We need the piece that joins the two sides of the robot's rear body underneath and anchors its main spring. Take the rear cross shaft's axis on the centre plane as datum, y forward, z up.

The sides' inner faces are at x ±44. Each has M4 clearance holes at y ±29, z −7, and a round pilot 25.7 mm in diameter and 3 mm deep on the shaft's axis. Bevel gears 21.4 mm in diameter turn on the shaft. The spring, 30 mm outside, hooks on an M5 × 30 eye bolt with its eye at y −12, z −21; its coils start 16 mm from the eye. The bolt must shift 5 mm either way along the pull and lock there. The pull reaches 150 N, forward and 19° down, and rises to 13° down as the robot bends. Ten a year, for dusty, dripping tunnels.

The floor has to fill the space between the sides, clear the gears and take 150 N at an angle. It is a PETG block, 88 × 78 × 16 mm, printed standing on one end, so that the spring's pull runs along the layers and not across them.

A round well of 13 mm radius along the shaft clears the gears by 2.3 mm and fits over the sides' pilots. From below, a trough for the spring starts at 17 mm radius, 2 mm more than the coils, and flares to 21 toward the front for the spring's swing. It breaks into the well in the middle; the block stays joined at both sides, ahead and behind.

The eye bolt passes through a 5 mm wall with a 14 mm boss, set square to the pull, with room for a nut on each face. Under a 10 mm washer the wall sees 150/55 = 2.7 MPa. Each end has two 5 mm holes, 11 deep, for melted-in M4 inserts.

The model, in FreeCAD:

```python
"""Rear floor. y runs forward and z up, as in the brief, but the rear shaft's axis lies at y = -168, z = -26."""

import math
import FreeCAD as App
import Part
from FreeCAD import Vector

CROSS_Z = -26
REAR_SPAN = 170
REAR_Y = -math.sqrt(REAR_SPAN**2 - CROSS_Z**2)
LEAD_IN = 0.5
M5_CLEAR = 5.5
ARM_X = 44
ARM_BOTTOM = -42
INSERT_LONG = (5, 8)
INSERT_ROOM = 3
TUB_REAR = -41
FLOOR_HALF, FLOOR_TOP, FLOOR_R = 39, -26, 8
FLOOR_WELL_R = 13
FLOOR_SCREWS = [(REAR_Y + way * 29, -33) for way in (-1, 1)]
SPRING_D = 30
ANCHOR = (TUB_REAR - 3, -93)
EYE = (-180, -47)
EYE_L = 30
EYE_NECK = 7
TAKE_UP, EYE_NUT, EYE_WALL, EYE_BOSS_R = 5, 2.7, 5, 7  # drawn at mid-travel: two nuts move the eye by the first of these either way
EYE_SEAT = EYE_NECK + TAKE_UP + EYE_NUT  # from the eye to the wall
TROUGH_R, TROUGH_AHEAD, TROUGH_BEHIND, NUT_ROOM_R = SPRING_D / 2 + 2, 50, 2, 11  # room in the floor for the spring and a spanner
TROUGH_FLARE = 4  # toward the front, for the spring's swing in a convex bend
SPRING_WAY = (Vector(0, *EYE) - Vector(0, *ANCHOR)).normalize()


def on_shank(distance):
    """A point on the eye bolt's axis, at this distance behind the eye."""
    return Vector(0, *EYE) + SPRING_WAY * distance


floor = Part.makeBox(2 * ARM_X, 2 * FLOOR_HALF, FLOOR_TOP - ARM_BOTTOM,
                     Vector(-ARM_X, REAR_Y - FLOOR_HALF, ARM_BOTTOM))
rear_bottom = Vector(0, REAR_Y - FLOOR_HALF, ARM_BOTTOM)
floor = floor.makeFillet(FLOOR_R, [e for e in floor.Edges if (e.CenterOfMass - rear_bottom).Length < 1e-3])
floor = floor.cut(Part.makeCylinder(FLOOR_WELL_R, 2 * ARM_X + 2, Vector(-ARM_X - 1, REAR_Y, FLOOR_TOP), Vector(1, 0, 0)))
for y, z in FLOOR_SCREWS:
    for way in (-1, 1):
        floor = floor.cut(Part.makeCylinder(INSERT_LONG[0] / 2, INSERT_LONG[1] + INSERT_ROOM,
                                            Vector(way * ARM_X, y, z), Vector(-way, 0, 0)))

# From below: a trough for the spring's end, and behind it the wall that the eye bolt is clamped to
floor = floor.cut(Part.makeCone(TROUGH_R + TROUGH_FLARE, TROUGH_R, TROUGH_BEHIND + TROUGH_AHEAD,
                                on_shank(-TROUGH_AHEAD), SPRING_WAY))
floor = floor.cut(Part.makeCylinder(NUT_ROOM_R, EYE_SEAT, on_shank(0), SPRING_WAY))
floor = floor.fuse(Part.makeCylinder(EYE_BOSS_R, EYE_WALL, on_shank(EYE_SEAT), SPRING_WAY)).removeSplitter()
floor = floor.cut(Part.makeCylinder(M5_CLEAR / 2, EYE_WALL, on_shank(EYE_SEAT), SPRING_WAY))
floor = floor.cut(Part.makeCylinder(EYE_BOSS_R - LEAD_IN, EYE_L - EYE_SEAT, on_shank(EYE_SEAT + EYE_WALL), SPRING_WAY))

result = floor.removeSplitter()
Part.show(result)
```
